On two of a drone's four motors, those that turn anticlockwise, this piece holds a propeller that users change by hand. 200,000 a year. Heights are from the motor bell's top face.

1. Bell: M2 threads at 7.6 mm on either side of the axis; a 3.03 mm shaft stands up 3.9 mm.
2. Propeller hub: a 6.7 mm hole with an 11.3 x 3.1 mm slot through it. The user pushes it down 1.2 mm and twists it 75 degrees. It then rests upward against this part at 8.6 mm.
3. While pushed, the hub's two ribs come down to 1.6 mm and must be supported through the whole twist. They are 10.5 mm long, with inner faces 5 mm from the axis.
4. A spring of 8.2 mm outside diameter stands between this part and the hub and pushes with 6 N.
5. Loads: 7 N thrust, 0.11 N m torque.
6. A clockwise hub, whose slot is 10.1 x 4.3 mm, must not go on.

Thrust and spring together pull on the lugs with 13 N, so a moulding in 30 % glass-filled nylon is enough: 6.5 N at 1.6 mm from the root of a lug 2.6 mm wide and 1.5 mm high gives about 11 MPa. The torque presses each lug sideways against the hub with 12.5 N, 4.4 mm from the axis, and adds about 12 MPa. The sum of 23 MPa is still well below the 100 MPa or so that this nylon bears when moist.

A 6.4 mm post guides the hub. On top, two lugs span 10.8 x 2.6 mm. They pass the right slot with 0.5 mm to spare, but are too long for the clockwise one.

The lugs are undercuts. Windows through the foot beneath them let one mould half reach their undersides, so no slide is needed. The windows' sides lean by 4 degrees, where steel shuts on steel.

The foot is 1.6 mm thick. Its 13 mm disc carries the hub's ribs during the twist, and two ears take countersunk screws, whose heads stay out of the ribs' way. A 3.15 mm bore clears the shaft's end.

CAD program (CadQuery, mm):

```python
"""Bayonet CCW."""

import math
import cadquery as cq

SIDES = (1, -1)
DRAFT, SHUT_OFF = 1.0, 4  # on the walls, and where steel shuts on steel
LONG_DRAFT = 0.6  # on the long core of the bore
SHAFT_PRESS = 3.03
BAYONET_T, BAYONET_SCREW_R, POST_D, LUG_Z, BAYONET_TOP = 1.6, 7.6, 6.4, 8.6, 10.1
BAYONET_DISC_R = 6.5  # the pushed hub's ribs ride on this disc through the whole twist, and keep the heads of the hub's blade rivets above the foot
LUGS = {1: (10.8, 2.6), -1: (9.6, 3.8)}  # span and width for each way of turning: neither passes the slot of the other's hub
POST_FLATS = {1: 5.6, -1: 5.25}  # under the lugs


def tan(degrees):
    return math.tan(math.radians(degrees))


def lug_window(hand):
    """Opening in the bayonet's foot, under a lug; its sides lean, as the mould's halves shut there."""
    half, flat = LUGS[hand][1] / 2, POST_FLATS[hand] / 2

    def outline(z):
        lean = 0.05 + (LUG_Z - z) * tan(SHUT_OFF)
        x0, x1, y = flat - (LUG_Z - z) * tan(DRAFT), 8 + lean, half + lean
        return [(x0, -y), (x1, -y), (x1, y), (x0, y)]

    return (
        cq.Workplane("XY", origin=(0, 0, -1))
        .polyline(outline(-1)).close()
        .workplane(offset=LUG_Z + 1)
        .polyline(outline(LUG_Z)).close()
        .loft(ruled=True)
    )


hand = 1

foot = (
    cq.Workplane("XY")
    .slot2D(2 * BAYONET_SCREW_R + 6, 6, 90)
    .extrude(BAYONET_T)
    .union(cq.Workplane("XY").circle(BAYONET_DISC_R).extrude(BAYONET_T))
)
post = (
    cq.Workplane("XZ")
    .polyline([(0, 0), (POST_D / 2 + 0.1, 0), (POST_D / 2, BAYONET_TOP - 0.4), (POST_D / 2 - 0.4, BAYONET_TOP), (0, BAYONET_TOP)])
    .close()
    .revolve(360, (0, 0), (0, 1))
)
window = lug_window(hand)
lugs = (
    cq.Workplane("XY", origin=(0, 0, LUG_Z))
    .placeSketch(cq.Sketch().rect(*LUGS[hand]).vertices().fillet(0.6))
    .extrude(BAYONET_TOP - LUG_Z, taper=3)
)
bore_r = (SHAFT_PRESS + 0.12) / 2
bore = cq.Workplane(obj=cq.Solid.makeCone(bore_r, bore_r + BAYONET_TOP * tan(LONG_DRAFT), BAYONET_TOP))

result = (
    foot.union(post)
    .cut(window)
    .cut(window.rotate((0, 0, 0), (0, 0, 1), 180))
    .union(lugs)
    .cut(bore)
    .copyWorkplane(cq.Workplane("XY", origin=(0, 0, BAYONET_T)))
    .pushPoints([(0, side * BAYONET_SCREW_R) for side in SIDES])
    .cskHole(2.2, 4.5, 90)
)
```
